- Cover strip on the right edge of a toy robot's panel tray. It also keeps the robot's head from lifting out.
- Datum: the head's pivot axis; x negative to the right, y back, z up, all mm.
- Tray: its rim is an arc of radius 138 about y 17.5, z -138.35. The outer wall is at x -19 and the rear end at y 7. Near the front a lip stands out from the outer wall; its top slopes from y -40.6, z -12 to y -33.9, z -18. Two tight holes for 3.6 mm pegs, 2.6 deep from the rim, are at x -15.6, y -9.5 and 4.2.
- Head: a pin 3 mm across lies on the pivot axis and ends at x -15. It turns by hand, and the strip must close over it.
- Solar panel: reaches x -15, between y -41 and -16. At its rear edge its top lies about 3 mm below the tray's rim. At most 2% of it may be covered.
- Pushed on from above, once, by a child without tools.
- 200,000 a year; used in the sun, dry.

The head's pin rises 1.5 mm above the axis, while the tray's rim lies 1.5 mm below it there. A flat strip can't close over the pin, so the trim has a hump that rises 3 mm above the axis, with a slot 3.2 mm wide that is open below. The pin turns freely in it under 1.4 mm of plastic.

The rest is a curved strip, 1.2 mm thick, that follows the tray's arc, with a skirt down the outer wall and the rear end. The skirt's lower edge stays just above the tray's lip. Beside the panel its inner edge draws back to about x -15.5. It still laps the panel's rear corner by a triangle of about 2 x 4 mm, or 0.5% of the panel.

Two pegs, 3.6 mm across, hold it. They reach 2.5 mm below the rim and stop short of the holes' floor, so the strip seats on the rim. One peg stands on each side of the pin, and a head that is pulled up loads both.

It is moulded in ABS and pulls upward. The parting steps along the skirt's edge, and the upper edges are rounded by 0.7 mm.

The model, in CadQuery:

```python
"""Right trim."""

import math
import cadquery as cq

WALL = 1.2
RIB_DRAFT = 0.6
PLAY = 0.2  # on the diameter of what runs
LEAD_IN = 0.3
TRAY_X, TRAY_INNER_X, TRIM_X, TRIM_INNER_X, TRIM_NARROW_X = 19, 12.1, 20.3, 12.4, 15.6
TRAY_CURVE, TRAY_CURVE_R = (17.5, -138.35), 138
TRAY_SIDE = [(-43, -12), (-42.6, -16.1), (-33.9, -21.3), (-21.3, -24.1), (-19.3, -18.4), (-13.4, -9.4), (-3, -9), (0.5, -12.4), (7, -12.4), (7, 2), (-43, 2)]
TRIM_PEGS = [(15.6, -9.5), (15.6, 4.2)]
TRIM_PEG_D = 3.6
TRIM_PEG_LENGTH = 2.6
TRIM_FACET_X = 20.8
TRIM_PLAN = [(TRIM_FACET_X, -40.4), (TRIM_FACET_X, -32), (TRIM_X, -29), (TRIM_X, 8.4), (TRIM_INNER_X, 8.4), (TRIM_INNER_X, -15), (TRIM_NARROW_X, -21.5), (TRIM_NARROW_X, -40.4)]
TRIM_SIDE = [(-41, -11.5), (-33.8, -17.3), (-15.6, -11), (-13.2, -7.6), (6.4, -7.4), (6.4, -11.4), (9, -11.4), (9, 3), (-41, 3)]
HUMP_R, HUMP_X = 2.8, 16.6
HEAD_PIN_D = 3
HEAD_PIN_X = 15


def slope(angle):
    return math.tan(math.radians(angle))


def box(u0, u1, v0, v1):
    return [(u0, v0), (u1, v0), (u1, v1), (u0, v1)]


def contour(outline, inset=0):
    """The corners of an anticlockwise outline, with every side drawn in by inset."""
    spots = [cq.Vector(*p) for p in outline]
    ways = [(b - a).normalized() for a, b in zip(spots, spots[1:] + spots[:1])]
    corners = []
    for k, spot in enumerate(spots):
        before, after = ways[k - 1], ways[k]
        inward = cq.Vector(0, 0, 1).cross(before + after) * (1 / (1 + before.dot(after)))
        corners.append(spot + inward * inset)
    return corners


def pad(outline, start, end, draft, inset=0):
    """Raises an outline from start to end, narrowing by the draft."""
    taper = (end - start) * slope(draft)
    return (
        cq.Workplane("XY", origin=(0, 0, start))
        .polyline(contour(outline, inset)).close()
        .workplane(offset=end - start)
        .polyline(contour(outline, inset + taper)).close()
        .loft(ruled=True)
    )


def drum(radius):
    """A cylinder about the axis of the tray's curve."""
    return cq.Workplane("YZ", origin=(-1, *TRAY_CURVE)).circle(radius).extrude(TRIM_X + 2)


def deck(y):
    """Height of the tray's curved rim."""
    return TRAY_CURVE[1] + math.sqrt(TRAY_CURVE_R**2 - (y - TRAY_CURVE[0]) ** 2)


def make_left_trim():
    """Curved strip with a skirt; its hump caps the head's pin."""
    bottom = TRIM_SIDE[1][1]
    trim = (
        pad(TRIM_PLAN, bottom, 3, RIB_DRAFT, inset=-0.15)
        .intersect(drum(TRAY_CURVE_R + WALL))
        .faces("%CYLINDER").edges().fillet(0.7)
    )
    trim = trim.intersect(cq.Workplane("YZ").polyline(TRIM_SIDE).close().extrude(TRIM_X + 1))

    tray = pad(box(0, TRAY_X + 0.25, -45, TRAY_SIDE[8][0] + 0.25), bottom - 1, 1, RIB_DRAFT)
    trim = trim.cut(tray.intersect(drum(TRAY_CURVE_R)))

    top, corner = HUMP_R + 0.2, HUMP_R - 0.1
    hump = (
        cq.Workplane("YZ", origin=(TRIM_INNER_X + 0.1, 0, 0))
        .moveTo(-HUMP_R, -1.4)
        .lineTo(-HUMP_R, top - corner)
        .tangentArcPoint((-HUMP_R + corner, top), relative=False)
        .lineTo(HUMP_R - corner, top)
        .tangentArcPoint((HUMP_R, top - corner), relative=False)
        .lineTo(HUMP_R, -0.8)
        .close()
        .extrude(HUMP_X - TRIM_INNER_X - 0.1)
        .faces(">X").edges().fillet(0.6)
    )
    trim = trim.union(hump)

    pin_slot = (
        cq.Workplane("YZ", origin=(TRAY_INNER_X - 1, 0, -2))
        .slot2D(4 + HEAD_PIN_D + PLAY, HEAD_PIN_D + PLAY, 90)
        .extrude(HEAD_PIN_X + 0.3 - (TRAY_INNER_X - 1))
    )
    trim = trim.cut(pin_slot)

    for x, y in TRIM_PEGS:
        peg = (
            cq.Workplane("XY", origin=(x, y, deck(y) - TRIM_PEG_LENGTH + 0.1))
            .circle(TRIM_PEG_D / 2)
            .extrude(WALL / 2 + TRIM_PEG_LENGTH - 0.1)
            .faces("<Z").edges().chamfer(LEAD_IN)
        )
        trim = trim.union(peg)
    return trim


left = make_left_trim()

result = left.mirror("YZ")
```
